A robot's upper arm is a welded box of 5 mm steel plate, and near its outer end a heavy joint twists it. The rib stands across the inside of this box to keep it square, 780 mm from the shoulder axis and just short of the joint's ring, which begins at 787 mm. Inside, the box is 240 mm wide and 104 mm high, and long seams run in its four corners. The rib is welded to the floor and both side walls; the top plate closes the box last and is not welded to the rib. With the forearm turned square to the arm, the joint twists the box with 1.7 kN m, in both directions. One rib goes into each of 200 machines a year.

Twist reaches the box at one place, and without a cross wall there the thin sides could lean into a parallelogram. A flat plate in the cross-section prevents that at little cost.

The shear that the box passes round its walls is 1.7 kN m / (2 × 245 × 109 mm) = 32 N/mm. Over the rib's height that makes 3.3 kN. With a window of 110 × 50 mm in its middle, the rib would have only the 27 mm strips above and below to share this. In 5 mm plate they would bend with 1.65 kN × 55 mm × 6 / (5 × 27² mm³) = 150 MPa without help from the skins. S235 bears that once, but the twist reverses as the forearm swings from side to side. The stress would then swing by 300 MPa, and a cut edge endures only about 100 MPa over millions of swings, so the rib would be about three times too weak beside its window. It is therefore left whole: nothing has to pass through it, and the full plate, of the same 5 mm S235 as the box, carries only 32 N/mm / 5 mm = 6 MPa of shear. The rib measures 240 × 104 mm and touches all four sides. Its corners are rounded by 5 mm to stand clear of the seams.

The part in build123d (millimetres):

```python
"""Upper rib, drawn lying flat about its middle: x runs across the arm, y up, and z from the shoulder toward the outer joint."""

from typing import NamedTuple
from build123d import *

class Thread(NamedTuple):
    d: float
    pitch: float
    core: float  # tap drill
    clear: float = 0  # clearance hole
    head: float = 0  # ISO 4762 head
    key: float = 0


class Reducer(NamedTuple):
    ratio: int
    output: float
    body: float
    rim: float
    length: float
    rim_at: float  # from the output face
    rim_t: float
    circle: float
    bolt: Thread
    bolts: int
    bolt_length: float
    output_circle: float
    output_bolts: int
    housing: float
    motor_at: float  # from the output face
    tip: float  # of the input gear
    draw_screw: float
    grams: int


M8 = Thread(8, 1.25, 6.8, 9, 13, 6)
ELBOW_GEAR = Reducer(101, 160, 190, 222, 84, 22, 20, 206, M8, 16, 35, 104, 8, 226, 177, 24, 100, 13100)
HOUSING_END = 162
UPPER_W = 250
UPPER_T = 5
UPPER_H = HOUSING_END - ELBOW_GEAR.rim_at - ELBOW_GEAR.rim_t - 6  # the elbow's housing stands proud for its weld


def rectangle(length, width, radius=0, at=(0, 0), plane=Plane.XY):
    with BuildSketch(plane) as sketch:
        with Locations(at):
            RectangleRounded(length, width, radius) if radius else Rectangle(length, width)
    return sketch.sketch


with BuildPart() as rib:
    extrude(rectangle(UPPER_W - 2 * UPPER_T, UPPER_H - 2 * UPPER_T, 5), UPPER_T)  # left whole: the twist reverses, and would crack the strips beside a window

result = rib.part
```
